- What it does: closes the top of a shielded cable plug, completes the shield and keeps the wire holder down. A thumb shuts it; a small screwdriver reopens it a few times.
- Datum: plug's front end, middle of its underside; y back, z up; mm.
- Hinge: 2.0 pin at y 16.6, z 9.3. Other parts on the pin, the latch's ears outermost, reach 5.9 from centre and up to z 11.8.
- Body: 14 wide, with its rim at z 6.6 as far as y 27.4, rising to 7.6 by y 30.4; rear part 12.55 wide, from y 36.2 to 40.1. Its two catches, 1.4 long at y 38.3, stand 6.67 from centre, with a flat underside at z 1.8 and a ramp above.
- Wire holder: 10.6 wide, y 20.7 to 30.2, top at z 11.5.
- Earthing plate: 0.2 thick, lies under the roof; two 1.6 holes at y 32.2, 3.0 each side of centre.
- Cable: up to 9 across, leaving at the rear about z 8.
- Room: 16 wide, 16 high.
- Indoors, -40 to +80 °C. Yearly need: 300,000.

Shielding and a thin, stiff roof call for metal. Zinc die casting also gives the ears, windows and posts in one piece, and nickel plating keeps the contact with the body good.

The roof is 0.9 thick, or 0.7 under a shallow panel, with its ceiling at z 11.6, just 0.1 above the wire holder. A bulge at the rear, bored 9.2, clears the thickest cable.

The hard part is a snap in zinc, which springs little. The skirts overlap the catches by only 0.28. From y 31 back the flanks thin to 0.7 or less, and slits part the skirts from the rear wall, so that they bend over a long height. One corner of the root is still expected to reach yield, which limits the cover to a few openings. The windows are 2.0 x 1.6, with 0.2 of play under the catch.

Two 1.5 posts pass through the earthing plate and are staked to 2.2 heads, so no screws are needed.

The model, in FreeCAD:

```python
"""Cover."""

import FreeCAD as App
import Part
from FreeCAD import Vector
from math import atan2, radians, sin, tan

WALL = 0.85
EDGE = 0.3
CORNER = 0.4
PLAY = 0.1
DRAFT = 1.0
WIDTH = 14.0
PIVOT_Y = 16.6
PIVOT_Z = 9.3
PIVOT_D = 2.0
RAMP_Y = (27.4, 30.4)
RIM_Z = 7.6
TRAY_Y = 36.2
REAR_Y = 40.1
CATCH_Y = 38.3
CATCH_Z = (1.8, 2.1, 3.2)
CABLE_R = 4.6
TAIL_Y = 43.7
TOP_Z, CEILING_Z, BROW_Y, NOTCH_Y, NOTCH_X = 12.5, 11.6, 19.0, 20.0, 4.8
EAR_R, SKIRT_Y, SKIRT_Z, SKIRT_R, SKIRT_WINDOW = 2.6, 36.4, 0.3, 1.0, (2.0, 1.6)
PANEL_Y, PANEL = 28.1, (11.2, 8.3)
BULGE_R, BULGE_Z, BULGE_TILT, BULGE_L, BLEND = 5.5, 8.0, 8.5, 9.0, 1.0
POST_X, POST_Y, POST_D, HEAD_D, HEAD_H = 3.0, 32.2, 1.5, 2.2, 0.35
SKIRT_X, THIN_Y, SLIT = 6.3, 31.0, 0.65  # the flanks are thinner from THIN_Y on, so that the skirts spring
SEAT_Y = 20.7
EARTH_T = 0.2
INSIDE = WIDTH / 2 - WALL
MOUTH = App.Placement(Vector(0, REAR_Y - PLAY, BULGE_Z), App.Rotation(Vector(1, 0, 0), 90 + BULGE_TILT))


def outline(*corners):
    """The edges of a polygon, the closing side last; a third number rounds that corner."""
    points = [Vector(c[0], c[1], 0) for c in corners]
    bends = []
    for i, corner in enumerate(corners):
        point = points[i]
        if len(corner) < 3:
            bends.append((point, None, point))
            continue
        r = corner[2]
        back = (points[i - 1] - point).normalize()
        ahead = (points[(i + 1) % len(points)] - point).normalize()
        half = back.getAngle(ahead) / 2
        middle = point + (back + ahead).normalize() * (r / sin(half) - r)
        bends.append((point + back * (r / tan(half)), middle, point + ahead * (r / tan(half))))
    edges = []
    for i, (start, middle, end) in enumerate(bends):
        if middle is not None:
            edges.append(Part.Arc(start, middle, end).toShape())
        edges.append(Part.LineSegment(end, bends[(i + 1) % len(bends)][0]).toShape())
    return edges


def symmetric(*half):
    return [*half, *[(-u, v) for u, v in half[::-1]], half[0]]


staked = True

low, high = PIVOT_Z - EAR_R, PIVOT_Z + EAR_R
profile = outline(
    (PIVOT_Y, low), (RAMP_Y[0], low, 2), (RAMP_Y[1] - 2 * PLAY, RIM_Z, 2), (SKIRT_Y, RIM_Z, SKIRT_R), (SKIRT_Y + PLAY, SKIRT_Z, CORNER),
    (REAR_Y - 2 * PLAY, SKIRT_Z, CORNER), (REAR_Y, RIM_Z), (REAR_Y - PLAY, TOP_Z, CORNER), (NOTCH_Y + CORNER, TOP_Z, 4),
    (BROW_Y - EDGE, high, 1), (PIVOT_Y, high)
)
# the ear's round end takes the place of the closing side
profile[-1] = Part.Arc(Vector(PIVOT_Y, high, 0), Vector(PIVOT_Y - EAR_R, PIVOT_Z, 0), Vector(PIVOT_Y, low, 0)).toShape()
cover = Part.Face(Part.Wire(profile)).extrude(Vector(0, 0, WIDTH))
cover.Placement = App.Placement(
    Vector(-WIDTH / 2, 0, 0), App.Rotation(Vector(0, 1, 0), Vector(0, 0, 1), Vector(1, 0, 0))
)
cover = cover.makeFillet(EDGE, [e for e in cover.Edges if e.BoundBox.XLength < WIDTH / 2])

# bulge over the cable
above = Part.makeBox(WIDTH, 2 * BULGE_L, BULGE_L, Vector(-WIDTH / 2, REAR_Y - PLAY - 2 * BULGE_L, CEILING_Z))
bulge = Part.makeCylinder(BULGE_R, 2 * BULGE_L, Vector(0, 0, -BULGE_L))
bulge.Placement = MOUTH
cover = cover.fuse(bulge.common(above))
crease = Vector(0, REAR_Y - BULGE_L * 0.4, TOP_Z)
cover = cover.makeFillet(BLEND, [min(cover.Edges, key=lambda e: e.CenterOfMass.distanceToPoint(crease))])

# hollow, open in front and under the rear wall's arch; slits free the skirts from that wall, so that they spring over the catches
flare = CEILING_Z * tan(radians(DRAFT / 2))
bend = flare * tan(atan2(SKIRT_X - INSIDE, 1) / 2)
foot = SKIRT_X + flare
hollow_top = symmetric((INSIDE, 0), (INSIDE, THIN_Y - 1), (SKIRT_X, THIN_Y), (SKIRT_X, REAR_Y - 1))
hollow_foot = symmetric(
    (INSIDE + flare, -flare), (INSIDE + flare, THIN_Y - 1 - bend), (foot, THIN_Y - bend), (foot, REAR_Y - 1 + flare)
)
hollow = Part.makeLoft(
    [
        Part.makePolygon([Vector(x, y, CEILING_Z) for x, y in hollow_top]),
        Part.makePolygon([Vector(x, y, 0) for x, y in hollow_foot]),
    ],
    True,
    True,
)
slit_points = symmetric(
    (SKIRT_X - SLIT - PLAY / 2, RIM_Z), (SKIRT_X - SLIT, CEILING_Z), (SKIRT_X, CEILING_Z), (foot, 0)
)
slits = Part.Face(Part.makePolygon([Vector(x, TRAY_Y, z) for x, z in slit_points])).extrude(
    Vector(0, TAIL_Y - TRAY_Y, 0)
)
right, left = Vector(CABLE_R, 0, -BULGE_L), Vector(-CABLE_R, 0, -BULGE_L)
arch_wire = Part.Wire([
    Part.Arc(right, Vector(0, CABLE_R, -BULGE_L), left).toShape(),
    *Part.makePolygon([left, left + Vector(0, -2, 0), right + Vector(0, -2, 0), right]).Edges,
])
arch = Part.Face(arch_wire).extrude(Vector(0, 0, 2 * BULGE_L))
arch.Placement = MOUTH
cover = cover.cut(hollow).cut(slits).cut(arch)

# brow, between two notches that clear the latch's ears
notch_points = symmetric((INSIDE, 0), (INSIDE, NOTCH_Y), (NOTCH_X, NOTCH_Y), (NOTCH_X, BROW_Y))
notches = Part.Face(Part.makePolygon([Vector(x, y, CEILING_Z) for x, y in notch_points])).extrude(Vector(0, 0, 1))
brow_points = [
    (BROW_Y, CEILING_Z), (BROW_Y, CEILING_Z - EDGE), (SEAT_Y - PLAY, CEILING_Z), (BROW_Y, CEILING_Z)
]
brow = Part.Face(Part.makePolygon([Vector(-NOTCH_X, y, z) for y, z in brow_points])).extrude(
    Vector(2 * NOTCH_X, 0, 0)
)
cover = cover.cut(notches).fuse(brow)

# pivot holes, catch windows and the name panel
pivots = Part.makeCylinder(PIVOT_D / 2 + PLAY, WIDTH, Vector(-WIDTH / 2, PIVOT_Y, PIVOT_Z), Vector(1, 0, 0))
windows = Part.makeBox(
    WIDTH, *SKIRT_WINDOW, Vector(-WIDTH / 2, CATCH_Y - SKIRT_WINDOW[0] / 2, CATCH_Z[0] - 2 * PLAY)
)
inset = 0.2 * tan(radians(20))
panel_rims = []
for margin, depth in ((0, 0), (inset, 0.2)):
    u, v, r = PANEL[0] / 2 - margin, PANEL[1] / 2 - margin, 1.2 - margin
    rim = Part.Wire(outline((-u, -v, r), (u, -v, r), (u, v, r), (-u, v, r)))
    rim.translate(Vector(0, PANEL_Y, TOP_Z - depth))
    panel_rims.append(rim)
panel = Part.makeLoft(panel_rims, True, True)
cover = cover.cut(pivots).cut(windows).cut(panel)

# posts, staked over the earthing plate
places = [(POST_X, POST_Y), (-POST_X, POST_Y)]
down = Vector(0, 0, -1)
post_h = EARTH_T + (0 if staked else HEAD_H * (HEAD_D / POST_D) ** 2)
for x, y in places:
    cover = cover.fuse(Part.makeCylinder(POST_D / 2, post_h, Vector(x, y, CEILING_Z), down))
    if staked:
        cover = cover.fuse(Part.makeCylinder(HEAD_D / 2, HEAD_H, Vector(x, y, CEILING_Z - EARTH_T), down))

result = cover.removeSplitter()
Part.show(result)
```
